Needed: the grain hopper for a hand-cranked roller mill, 20,000 a year. It lifts off without tools, is washed by hand, and should show how much grain is left.

Heights are above the table; other distances are from the mill's centre.
- It stands on two rounded guard edges, 138.6 high, that run lengthwise 34.5 mm to front and rear, between side plates 46 mm to either end.
- The plates' tops slope from 148 high at the centre to 141 at 41 mm front and rear.
- A top plate fills 134.5 to 136.5. It has a feed slot 56 mm long and 11.5 wide in the middle, and slots of 84 x 2.4 mm lying 11 mm to front and rear.
- Below it two rollers turn inward, their crests 126 to 126.7 high and 13 mm to front and rear. Grain must stay between the crests.

It holds at least 0.25 litre of kernels up to 3.5 mm thick, and stays under 210 mm. A 12 mm test finger must not pass.

The throat decides whether the mill feeds. Kernels bridge in a narrow slot, and a wide one admits the finger. At 11 mm it is three kernels wide and still stops a 12 mm finger. It is only 1.5 mm deep, so grain has little wall to jam against.

Above it a funnel opens to a box with its rim at 188 mm. Together they hold 0.31 litre.

Four hollow legs, 7 mm across, stand on the guard edges. Two thin ribs drop through the plate's long slots to 128 mm, 1.4 to 2 mm above the rollers, depending on the gap setting. Wheat is thicker than that and can't slip under them, so it stays between the crests. Millet can be thinner, and some may get past. To hold it back, the ribs must reach down to 127.2 mm, which leaves 0.6 to 1.2 mm over the rollers. A skirt follows the slope of the side plates, 0.6 mm above them, and surrounds the funnel.

Clear SAN shows the grain and takes hand washing. The hopper is injection-moulded in one piece, parted at the rim. Walls are mostly 2 mm, and the outside drafts by 2.5 degrees. The legs' walls are 1.1 mm at the foot, but their draft thickens them to 1.5 mm at the funnel. That is three quarters of the funnel's own wall, so faint sink marks may show there. The ribs thicken likewise, from 1.1 mm to between 1.4 and 1.7 mm at the funnel, and may mark it too.

The model, in CadQuery:

```python
"""Hopper."""

from math import radians, tan
import cadquery as cq

SHOULDER = (41, 141)
PEAK_Z = 148
TIE_D = 6
TIE_HIGH = (34.5, 134.7)
GUARD_T = 0.8
HOOK_R = TIE_D / 2 + 0.1
WALL = 2
HOPPER_L, HOPPER_W, HOPPER_TOP, HOPPER_DRAFT, HOPPER_CORNER = 99, 88, 188, 2.5, 3.5
HOPPER_CREASE = 4.5  # each end stands out to an upright crease, at so many degrees
FUNNEL_TOP, FUNNEL_LOW, THROAT_Z, THROAT = 160, 138.5, 137, (54, 11)  # the throat is three kernels wide
SKIRT_GAP, SKIRT_TIP = 0.6, 1.4
LEG_AT, LEG_D, LEG_WALL = (40.5, TIE_HIGH[0]), 7, 1.1
RIB_Y, RIB_L, RIB_T, RIB_Z = 11, 82, 1.1, 128
TAPER = 0.75  # draft of the legs and ribs, in degrees


GUARD_TOP = TIE_HIGH[1] + HOOK_R + GUARD_T


def hopper_size(z, inset):
    less = 2 * (inset + (HOPPER_TOP - z) * tan(radians(HOPPER_DRAFT)))
    return HOPPER_L - less, HOPPER_W - less


def stack(levels, crease, r):
    """A flat-faced solid through rectangles from the top down, each given as (z, length, width), with corners of radius r; their ends may stand out to a crease."""
    wires = []
    for z, length, width in levels:
        x, y = length / 2, width / 2
        peak = x + y * tan(radians(crease))
        points = [(x, -y, z), (peak, 0, z), (x, y, z), (-x, y, z), (-peak, 0, z), (-x, -y, z)]
        level = cq.Wire.makePolygon([cq.Vector(*p) for p in points], close=True)
        corners = [v for v in level.Vertices() if abs(v.Center().y) > 1]
        wires.append(level.fillet2D(r, corners))
    return cq.Workplane(obj=cq.Solid.makeLoft(wires, True))


def hopper_room():
    """What holds the grain: box, funnel and throat."""
    levels = [(z, *hopper_size(z, WALL)) for z in (HOPPER_TOP, FUNNEL_TOP)]
    return stack(levels + [(FUNNEL_LOW, *THROAT), (THROAT_Z, *THROAT)], HOPPER_CREASE, HOPPER_CORNER - WALL)


under, brim, root = hopper_size(SHOULDER[1], SKIRT_TIP), hopper_size(FUNNEL_TOP, WALL), FUNNEL_TOP - 2.3

# the skirt follows the ridge of the sides
eaves = (2 * SHOULDER[0], 2 * SHOULDER[1] - PEAK_Z)
ridge = (
    cq.Workplane("YZ", origin=(0, 0, SKIRT_GAP))
    .polyline([eaves, (0, PEAK_Z), (-eaves[0], eaves[1])])
    .close()
    .extrude(HOPPER_L, both=True)
)
skirt = (
    stack([(z, *hopper_size(z, 0)) for z in (HOPPER_TOP, SHOULDER[1])], HOPPER_CREASE, HOPPER_CORNER)
    .cut(stack([(root, under[0] - 0.5, under[1] - 0.5), (SHOULDER[1], *under)], HOPPER_CREASE, HOPPER_CORNER - SKIRT_TIP))
    .cut(ridge)
)

funnel = stack(
    [(root, brim[0] + 1, brim[1]), (THROAT_Z, THROAT[0] + WALL, THROAT[1] + WALL)],
    HOPPER_CREASE,
    HOPPER_CORNER - WALL,
)

# four hollow legs stand on the guards
leg_top = FUNNEL_TOP - 1
leg_grow = (leg_top - GUARD_TOP) * tan(radians(TAPER))
leg = (
    cq.Workplane("XZ")
    .polyline([
        (LEG_D / 2 - LEG_WALL, GUARD_TOP),
        (LEG_D / 2, GUARD_TOP),
        (LEG_D / 2 + leg_grow, leg_top),
        (LEG_D / 2 - LEG_WALL - leg_grow, leg_top),
    ])
    .close()
    .revolve(360, (0, 0), (0, 1))
)
legs = (
    cq.Workplane("XY")
    .rarray(2 * LEG_AT[0], 2 * LEG_AT[1], 2, 2)
    .eachpoint(lambda loc: leg.val().moved(loc))
)

# two ribs drop through the top plate and keep the grain between the rollers' crests
rib_grow = 2 * (root - RIB_Z) * tan(radians(TAPER))
rib = (
    cq.Workplane("XY", origin=(0, 0, RIB_Z))
    .rect(RIB_L, RIB_T)
    .workplane(offset=root - RIB_Z)
    .rect(RIB_L + rib_grow, RIB_T + rib_grow)
    .loft(ruled=True)
)

hopper = (
    skirt.union(funnel)
    .union(legs)
    .union(rib.translate((0, -RIB_Y, 0)))
    .union(rib.translate((0, RIB_Y, 0)))
    .cut(hopper_room())
)

result = hopper
```
